- Upper half of a hand-held control box with six keys and two digits.
- Datum: case centre and the circuit board's upper face.
- The lower half is 70 × 124 mm with 8 mm corners. Its edge lies 2.6 mm below the datum face.
- The board has holes at ±26, ±52 mm. Tapping screws of 2.9 mm come up through them and stand 7.4 mm above the board.
- A rubber key mat 2.4 mm thick lies loose on the board and must not lift. Its keys are 12.8 mm across, at x = ±13 and y = 2, −17 and −36 mm, and stand 11.9 mm high.
- The digits are centred at x = ±13, y = 25 mm. A clear window, 49.6 × 23.6 × 1 mm, covers them.
- It gets dropped now and then.
- 2,000 a year, indoors.

The board and the key mat lie right under this cover, so one ABS moulding with a 2 mm wall can do the clamping as well. Four posts reach down to the board and take the screws. Their holes stop 1.5 mm below the outer face, so no screw shows.

The top stands 10.4 mm above the board, which leaves the keys 1.5 mm proud. Each key has a 13.8 mm hole with a tubular well round it. The well ends 2.4 mm above the board, right on the mat, and keeps it down without further parts. It also guides the key.

The window lies flush in a recess 1 mm deep. The opening under it is 44 × 18 mm, which leaves a 3 mm ledge for glue. Walls, posts and wells all taper along the mould's opening direction, so it needs no slides.

The model, in OpenSCAD:

```openscad
// Control top. Heights count from the underside of the closed case; the datum, the board's upper face, lies at z = 14.6.

$fn = 96;
eps = 0.01;

BOARD_T = 1.6;
CASE = [70, 124];
CASE_R = 8;
CASE_WALL = 2;
CASE_SPLIT = 12;
CASE_TOP = 25;
CASE_DRAFT = 2;
CASE_FILLET = 2.5;
CASE_SCREWS = [for (s = [-1, 1], t = [-1, 1]) [s * 26, t * 52]];
KEY_BOARD_Z = 13;
KEYS = [for (y = [2, -17, -36], s = [-1, 1]) [s * 13, y]];
KEY_D = 13;
DIGITS = [[-13, 25], [13, 25]];
DISPLAY = [44, 18];

KEYPAD_T = 2.4;
WINDOW_T = 1;

board = KEY_BOARD_Z + BOARD_T;
case_corners = [for (s = [-1, 1], t = [-1, 1]) [s * (CASE[0] / 2 - CASE_R), t * (CASE[1] / 2 - CASE_R)]];

module at(places) {
    for (p = places) translate(p) children();
}

// Boss or hole of diameter d at start, narrowing toward end by draft; it reaches eps beyond start.
module drafted(d, start, end, draft) {
    length = abs(end - start);
    translate([0, 0, start])
        mirror([0, 0, end > start ? 0 : 1])
            translate([0, 0, -eps])
                cylinder(h = length + eps, d1 = d + 2 * eps * tan(draft), d2 = d - 2 * length * tan(draft));
}

// One corner of the case: drafted side, rounded into the top face.
module case_corner() {
    z = CASE_TOP - CASE_FILLET;
    x = CASE_R - (z - CASE_SPLIT) * tan(CASE_DRAFT) - CASE_FILLET / cos(CASE_DRAFT);
    steps = 24;
    rotate_extrude()
        polygon(concat(
            [[0, CASE_SPLIT], [CASE_R, CASE_SPLIT]],
            [for (i = [0:steps])
                let (a = CASE_DRAFT + (90 - CASE_DRAFT) * i / steps)
                [x + CASE_FILLET * cos(a), z + CASE_FILLET * sin(a)]],
            [[0, CASE_TOP]]
        ));
}

module shell() {
    difference() {
        hull() at(case_corners) case_corner();
        hull() at(case_corners)
            drafted(2 * (CASE_R - CASE_WALL), CASE_SPLIT, CASE_TOP - CASE_WALL, CASE_DRAFT);
    }
}

module oblong(size, r) {
    offset(r = r) square([size[0] - 2 * r, size[1] - 2 * r], center = true);
}

// Opening cut down from the top face, centred on the digits.
module window(size, r, depth) {
    translate([0, DIGITS[0][1], CASE_TOP - depth])
        linear_extrude(depth + eps) oblong(size, r);
}

difference() {
    union() {
        shell();
        at(CASE_SCREWS) drafted(6.6, CASE_TOP - CASE_WALL, board, 1);
        // wells that hold the keypad down
        at(KEYS) drafted(KEY_D + 3.6, CASE_TOP - CASE_WALL, board + KEYPAD_T, 1);
    }
    at(CASE_SCREWS) drafted(2.4, board, CASE_TOP - 1.5, 0.55);
    at(KEYS) drafted(KEY_D + 0.8, CASE_TOP, board, 1);
    window(DISPLAY, 2, 3);
    window([DISPLAY[0] + 6, DISPLAY[1] + 6], 3, WINDOW_T);
}
```
